The upper arm of a reception robot has a 6 mm metal bar inside, and this part is the visible cover on the side facing the body, ten a year. Measured outward from the face of the shoulder's cap, a felt ring 46 mm across and 3 mm thick lies on the cap and should be squeezed to 2.5 mm to keep dust out, a 28 mm hub runs out on the shoulder's axis and widens to 50 mm at 14 mm, the bar's inner face is at 20 mm, and the matching outer cover, 295 × 70 mm with round ends, begins at 14.3 mm. Along the bar from that axis there are 4.5 mm holes at 55 and 155 mm for screws coming from outside, and at the elbow, 210 mm away, three screw heads stand 4 mm out of the bar toward this part; children will touch and knock it.

The cover carries no arm load, so a thin shell is enough. At ten a year I print it in PA12 and paint it.

It is a shallow tray with the outer cover's outline, from 8 to 14 mm out, with 2.5 mm floor and rim. That leaves a 0.3 mm seam to the other half. Its floor ends at 10.5 mm, well clear of the elbow's screw heads, which reach in to 16 mm. The inner edges are rounded by 2 mm.

At the shoulder a round cup of 68 mm steps inward until its face is 2.5 mm from the cap, which squeezes the felt as asked. A 30 mm hole lets the hub through with 1 mm all round.

Two 14 mm bosses rise to the bar at 55 and 155 mm, with 5 mm holes for threaded inserts. The outer cover's screws pass through the bar into them, so the same two screws hold both halves.

The model, in FreeCAD:

```python
"""Arm tray. The inner half of the upper arm."""

import FreeCAD as App
import Part
from FreeCAD import Vector

ARM_R = 35
ARM_IN = 8
ARM_LENGTH = 225


def rounds(points, d, start, end):
    """Round bosses on a plane, from start to end along its normal."""
    return [Part.makeCylinder(d / 2, end - start, Vector(x, y, start)) for x, y in points]


BAR_IN = 20
ARM_SCREWS = [(55, 0), (155, 0)]


def arm_slab(start, end, wall):
    r = ARM_R - wall
    a = Vector(0, -r, start)
    b = Vector(ARM_LENGTH, -r, start)
    c = Vector(ARM_LENGTH, r, start)
    d = Vector(0, r, start)
    outline = Part.Wire([
        Part.LineSegment(a, b).toShape(),
        Part.Arc(b, Vector(ARM_LENGTH + r, 0, start), c).toShape(),
        Part.LineSegment(c, d).toShape(),
        Part.Arc(d, Vector(-r, 0, start), a).toShape(),
    ])
    return Part.Face(outline).extrude(Vector(0, 0, end - start))


p = arm_slab(ARM_IN, ARM_IN + 6, 0)
p = p.makeFillet(2, [e for e in p.Edges if abs(e.CenterOfMass.z - ARM_IN) < 0.01])
p = p.fuse(rounds([(0, 0)], 2 * ARM_R - 2, 2.5, ARM_IN + 2)).removeSplitter()
p = p.cut(arm_slab(ARM_IN + 2.5, ARM_IN + 6, 2.5))
p = p.cut(rounds([(0, 0)], 2 * ARM_R - 8, 5, ARM_IN + 3))
p = p.cut(rounds([(0, 0)], 30, 0, ARM_IN))
p = p.fuse(rounds(ARM_SCREWS, 14, ARM_IN + 1, BAR_IN)).removeSplitter()
p = p.cut(rounds(ARM_SCREWS, 5, BAR_IN - 9, BAR_IN))

result = p.removeSplitter()
Part.show(result)
```
